In the base of a robot, a hollow motor turns a hollow reducer. The shaft between them runs at up to 4,400 rpm with 2.8 N m at peak. Distances count from the reducer's input end face, away from the reducer. That end is 42 mm across, bored 29, with six M3 threads on a 35.5 circle. The magnet ring, bore 51, sits from 3.5 to 16.5; a ball bearing 50 × 65 × 7 from 42 to 49; a brake hub from 49 to 70.5 and a resolver hub from 70.5 to 81, both bored 48 with a flat 23 from the axis. A 48 mm circlip holds the hubs. A fixed tube of 58 bore surrounds the shaft from 18.5 to 41.5, and a lead sleeve of 28 outside, which turns slowly with the arm, passes through it. We build 300 a year.

Everything on this shaft must run true to the reducer, so I turn it from C45 bar. Stress doesn't size it: even the full 2.8 N m in the tail, where the flat leaves 2 mm of wall, would give about 0.5 MPa. The seats do.

A 54 mm shoulder stands between magnets and bearing. The magnet ring is bonded on from the reducer's end and the bearing pressed on from the tail, each against that shoulder, which clears the fixed tube by 2 mm all round.

At the front a 3 mm recess centres the shaft on the reducer's 42 mm end. Behind it a 4 mm web takes the six screws. Their heads reach 41 mm across, so the bore is 42 from the tail up to the web, and a key gets in.

The tail is 48 mm with one milled flat, 1 mm deep, which drives the brake hub and sets the resolver's angle. The groove for the circlip lies behind the hubs.

CAD program (build123d, mm):

```python
"""Rotor shaft. z = 0 is the seat of the reducer's flange, and z points toward the reducer's output.
The reducer's input end face lies at z = -33.5; the brief's distances run down from there, toward the tail."""

import math
from collections import namedtuple
from build123d import *

Cut = namedtuple("Cut", "kind d up top depth at", defaults=([(0, 0)],))
Gear = namedtuple("Gear", "flange pcd screws m body seat thick length out out_screws out_m pin_at pin bore hub cup spigot", defaults=(0,))
ORIGIN = [(0, 0)]
PITCH = {1.4: 0.3, 2: 0.4, 2.5: 0.45, 3: 0.5, 4: 0.7, 5: 0.8, 6: 1, 8: 1.25, 10: 1.5, 12: 1, 18: 1, 40: 1.5}  # fine from M12 on
LEAD_IN, COUNTERSINK = 0.5, 1.15  # the countersink takes ISO 10642 M2


def polar(radius, angle, centre=(0, 0)):
    return (centre[0] + radius * math.cos(math.radians(angle)), centre[1] + radius * math.sin(math.radians(angle)))


def bolt_circle(pcd, count, centre=(0, 0), start=0):
    return [polar(pcd / 2, start + 360 * k / count, centre) for k in range(count)]


UNIT_OD = 115  # flange diameter
UNIT_FT = 9  # flange thickness
UNIT_PCD = 102  # flange bolt circle
UNIT_N = 12  # flange screws
UNIT_BODY = 90  # body diameter below and above the flange, h7 below
UNIT_DEPTH = 27.5  # body below the seat
UNIT_OUTZ = 21  # output face above the seat
UNIT_BORE = 29  # free bore for cables
UNIT_OUTD = 76  # output face diameter
UNIT_OPCD = 57  # output bolt circle
UNIT_ON = 12  # output threads
UNIT_OM = 4  # output thread
UNIT_IND = 42  # input end diameter, h7
UNIT_IPCD = 35.5  # input bolt circle
GEAR_1 = Gear(UNIT_OD, UNIT_PCD, UNIT_N, 4, UNIT_BODY, UNIT_OUTZ - UNIT_FT, UNIT_FT, UNIT_DEPTH + UNIT_OUTZ, UNIT_OUTD,
              bolt_circle(UNIT_OPCD, UNIT_ON), UNIT_OM, [polar(UNIT_OPCD / 2, 15)], (4, 12), UNIT_BORE, UNIT_IND, 63.5)
INPUT_END = 6
BEARING_6810 = (50, 65, 7)
BOND = 0.03
A1_INPUT = GEAR_1.seat + GEAR_1.thick - GEAR_1.length - INPUT_END
A1_STACK = (-50, -37)
A1_BEARING = -82.5
A1_RESOLVER = -115
A1_COLLAR = A1_BEARING + BEARING_6810[2]
A1_TAIL, A1_TAIL_FLAT, A1_TAIL_LEVELS = 48, 23, (A1_RESOLVER - 5, A1_BEARING)  # the shaft's end; its flat keys the brake's hub and clocks the bonded resolver rotor
CIRCLIP, CIRCLIP_LEVEL = (45.5, 1.75, 1.85), A1_RESOLVER + 0.5  # DIN 471 48: groove, thickness, width of the groove
A1_INPUT_SCREWS = bolt_circle(UNIT_IPCD, 6)
ROTOR_SHAFT = ([(A1_TAIL - 0.03, A1_TAIL_LEVELS[0]), (A1_TAIL - 0.03, A1_TAIL_LEVELS[1]), (50.01, A1_TAIL_LEVELS[1]), (50.01, A1_COLLAR), (54, A1_COLLAR), (54, A1_STACK[0]), (51 - BOND, A1_STACK[0]), (51 - BOND, A1_INPUT + 3)],
               [(42, A1_TAIL_LEVELS[0]), (42, A1_INPUT - 4), (GEAR_1.bore, A1_INPUT - 4), (GEAR_1.bore, A1_INPUT), (GEAR_1.hub + 0.02, A1_INPUT), (GEAR_1.hub + 0.02, A1_INPUT + 3)])
ROTOR_SHAFT_CUTS = [Cut("drill", 3.4, "+Z", A1_INPUT, 4, A1_INPUT_SCREWS)]
WAYS = {"+X": (1, 0, 0), "-X": (-1, 0, 0), "+Y": (0, 1, 0), "-Y": (0, -1, 0), "+Z": (0, 0, 1), "-Z": (0, 0, -1)}
LESS = Mode.SUBTRACT


def spot(axis, level, at=(0, 0)):
    return {"X": (level, *at), "Y": (at[0], level, at[1]), "Z": (*at, level)}[axis[-1]]


def facing(up, level, at=(0, 0), turn=0):
    """A place whose z points toward `up`, and whose x lies `turn` degrees round from the first axis across."""
    return Plane(spot(up, level, at), spot(up, 0, polar(1, turn)), WAYS[up]).location


def cylinder(axis, d, start, end, at=(0, 0), end_d=None):
    plane = Plane(facing(("+" if end > start else "-") + axis[-1], start, at, 17))
    return Solid.make_cone(d / 2, end_d / 2, abs(end - start), plane) if end_d else Solid.make_cylinder(d / 2, abs(end - start), plane)


def boss(axis, d, start, end, at=ORIGIN, end_d=None, mode=Mode.ADD):
    add([cylinder(axis, d, start, end, p, end_d) for p in at], mode=mode)


def bore(axis, d, start, end, at=ORIGIN, end_d=None):
    boss(axis, d, start, end, at, end_d, LESS)


def block(low, high):
    return Solid.make_box(*(b - a for a, b in zip(low, high)), Plane(low))


def tap_drill(d):
    return round(d - PITCH[d] + 0.001, 2 if d < 3 else 1)


def machine(cuts):
    for cut in cuts:
        down = -1 if cut.up[0] == "+" else 1
        bore(cut.up, cut.d, cut.top, cut.top + down * cut.depth, cut.at)
        if cut.kind == "tap":
            bore(cut.up, tap_drill(cut.d), cut.top, cut.top + down * (cut.depth + 3 * PITCH[cut.d]), cut.at)
        if cone := {"seat": LEAD_IN, "countersink": COUNTERSINK}.get(cut.kind):
            bore(cut.up, cut.d + 2 * cone, cut.top, cut.top + down * cone, cut.at, cut.d)


def chamfered(profile, size=0.4):
    """The outside and the inside of a turned piece, (diameter, z) from its lower end up, with a lead-in on each square outer corner."""
    outside, inside = profile
    loop = [(d / 2, z) for d, z in outside + inside[::-1]]
    chains = ([], [])
    for k, here in enumerate(loop):
        before, after = loop[k - 1], loop[(k + 1) % len(loop)]
        a, b = math.dist(before, here), math.dist(here, after)
        square = ((here[0] - before[0]) * (after[1] - here[1]) - (here[1] - before[1]) * (after[0] - here[0])) > 0.99 * a * b
        c = min(size, round(min(a, b) / 3, 1))
        points = [tuple(h + (o - h) * c / run for h, o in zip(here, other)) for other, run in ((before, a), (after, b))] if square and here[0] > 1 else [here]
        chains[k >= len(outside)].extend((round(2 * r, 3), round(z, 3)) for r, z in points)
    return chains[0], chains[1][::-1]


def turn(profile):
    outside, inside = chamfered(profile)
    revolve(Face(Wire.make_polygon([(d / 2, 0, z) for d, z in outside + inside[::-1]])), Axis.Z)


def turned(profile, cuts=()):
    with BuildPart() as piece:
        turn(profile)
        machine(cuts)
    return piece.part


def tail_flat(start, end, play=0):
    return block((A1_TAIL_FLAT + play, -8, start), (A1_TAIL / 2 + 1, 8, end))


def make_ring(inner, outer, start, end):
    with BuildPart() as ring:
        boss("Z", outer, start, end)
        bore("Z", inner, start, end)
    return ring.part


with BuildPart() as shaft:
    add(turned(ROTOR_SHAFT, ROTOR_SHAFT_CUTS))
    add(make_ring(CIRCLIP[0], A1_TAIL, CIRCLIP_LEVEL - CIRCLIP[2], CIRCLIP_LEVEL), mode=LESS)
    add(tail_flat(*A1_TAIL_LEVELS), mode=LESS)

result = shaft.part
```
